This member ties the two track frames of a small tracked carrier together at the front, and carries the front of the body.

Take the middle of the chassis and the top of the side beams as datum. The beams are 70 mm wide, with centres 575 mm to each side. The member lies across both and ends flush with their outer sides. A 6 mm plate of the frame is welded over each end, closes it and laps on the beam's side. Arms from the drive axle meet its front face at 94 mm on the right and at 400 and 460 mm on both sides. They are up to 80 mm high and centred 40 mm above the beams.

The body puts 10 kN on top at the middle. At track slip the arms push back with 15 kN on each side, centred at 430 mm. The track's horns pass above, so stay below 130 mm. Expect mud and washing. We need 300 a year.

The member bends in two planes at once. Between the beams, 10 kN at the middle gives 10,000 × 1,150 / 4 = 2.9 kN m downwards. The track pull acts 145 mm inside each beam and gives 15,000 × 145 = 2.2 kN m backwards.

A closed square tube suits this, since it is equally strong both ways and also resists twist from the axle. The arms are up to 80 mm high, so I take 80 × 80 mm.

With an 8 mm wall the section modulus is about 46,000 mm³, and the two moments add to at most 110 MPa at a corner. A 5 mm wall would bring it to about 150 MPa, more than I want beside fillet welds that see every jerk of the tracks.

The material is S355 hollow section, sawn to 575 × 2 + 70 = 1,220 mm. It has no holes, so nothing weakens the middle, and the builder can place his own mounts. It is painted with the frame.

The part in build123d (millimetres):

```python
"""Front cross member. Z runs along it to the right, X points to the rear and Y up; the origin is its centre, 40 mm above the beams."""

from build123d import *

GAUGE = 1150
BEAM = (70, 70, 4, 6)
CROSS = (80, 80, 5, 8)
FRONT_CROSS = (*CROSS[:2], 8, 12)  # it takes the pull of both tracks to the beams
CROSS_L = GAUGE + BEAM[0]


def tube_face(size, plane=Plane.XY):
    width, height, wall, radius = size
    with BuildSketch(plane) as face:
        RectangleRounded(width, height, radius)
        RectangleRounded(width - 2 * wall, height - 2 * wall, radius - wall, mode=Mode.SUBTRACT)
    return face.sketch


with BuildPart() as member:
    extrude(tube_face(FRONT_CROSS), CROSS_L / 2, both=True)

result = member.part
```
